Needed: two a year of the part that holds a rubber buffer in the path of a swinging tube, on top of a 6 mm aluminium plate.

Take the plate's top as height zero, and the plane of the buffer's back as x = 0, with x running away from the tube.

- The buffer's axis is 17 mm high. It is 20 mm in diameter, with an M6 stud 10 mm long and a nut behind.
- The plate has two M4 threads on the buffer's centre line, at x = 16 and 28 mm.
- If the motor runs away, the tube hits with an estimated 920 N along x. The bracket must stay straight, because the buffer also gives the arm's homing position.

The room is dry, and the part stays in view.

The buffer needs an upright face and the plate a flat foot, so a piece of angle does the job. I saw 30 mm from 6061-T6 angle, 35 x 30 x 4 mm, and drill three holes: 6.6 mm for the stud at 17 mm height, and two of 4.5 mm in the foot.

The blow tries to lift the front of the foot. Its lever is 17 mm less half the foot's thickness, so 920 N x 15 mm = 13.8 N m. The weakest section is the foot at the first screw hole, where 25.5 mm of width remains: 13,800 / (25.5 x 4² / 6) = 203 MPa. Yield is about 240 MPa, so the bracket stays straight. At 3 mm thickness the same sum passes 370 MPa.

The 10 mm stud leaves 6 mm behind the upright for its nut.

CAD program (CadQuery, mm):

```python
"""Stop bracket."""

import cadquery as cq

POST_L = 250
PLATE_T = 6
TOP = POST_L + PLATE_T
LINK_Z = TOP + 17
STOP_W, STOP_FOOT, STOP_H, STOP_T = 30, 35, 30, 4
STOP_SCREWS = (16, 28)
CLEARANCE = {2: 2.4, 3: 3.4, 4: 4.5, 5: 5.5, 6: 6.6}

bracket = (
    cq.Workplane("XZ")
    .polyline([(0, 0), (STOP_FOOT, 0), (STOP_FOOT, STOP_T), (STOP_T, STOP_T), (STOP_T, STOP_H), (0, STOP_H)])
    .close()
    .extrude(STOP_W / 2, both=True)
    .copyWorkplane(cq.Workplane("XY", origin=(0, 0, STOP_T)))
    .pushPoints([(x, 0) for x in STOP_SCREWS])
    .hole(CLEARANCE[4], STOP_T)
    .copyWorkplane(cq.Workplane("YZ", origin=(STOP_T, 0, LINK_Z - TOP)))
    .pushPoints([(0, 0)])
    .hole(CLEARANCE[6], STOP_T)
)

result = bracket
```
